In a drone's motor, one screw at the shaft's end clamps the rotor and the inner rings of both bearings together. Something between the rings has to carry that clamping force.

- Shaft: 8 mm.
- Inner rings: 10.6 mm outside diameter, 16 mm apart, face to face.
- The fixed post round the shaft has a 14 mm bore, and a wave washer of 12.8 mm bore lies against the lower bearing. Neither may be touched.
- Clamping force: about 2 kN from an M4 screw.
- Speed: up to 6,500 rpm.
- Number: 480 a year.

Without a solid path between the inner rings, the screw would push one ring towards the other and load the balls sideways. A plain sleeve is enough: 16 mm long, 10 mm outside and 8.1 mm inside.

The outside stays under the rings' 10.6 mm, so the sleeve touches nothing that stands still, and clears the wave washer by 1.4 mm all round. The bore slips over the shaft. The section is 27 mm², so 2 kN gives 74 MPa, well within 6061-T6.

It is drilled and parted off bright bar, then faced to length. The length and the squareness of its ends are what count, because they set how the rings sit.

The part in OpenSCAD (millimetres):

```openscad
// Bearing spacer. The shaft's screw clamps bell and inner rings through it, and not through the balls.

$fn = 96;

PILOT_H = 2;
POST_TOP = 24;
SHAFT_D = 8;
BEARING_W = 5;
SPACER_OD = 10;
SPACER_L = POST_TOP + PILOT_H - 2 * BEARING_W;  // between the inner rings
eps = 0.01;

d = SPACER_OD;
inner = SHAFT_D + 0.1;
length = SPACER_L;

module boss(d, start, end) {
    translate([0, 0, start])
        cylinder(d = d, h = end - start);
}

module bore(d, start, end) {
    boss(d, start - eps, end + eps);
}

difference() {
    boss(d, 0, length);
    bore(inner, 0, length);
}
```
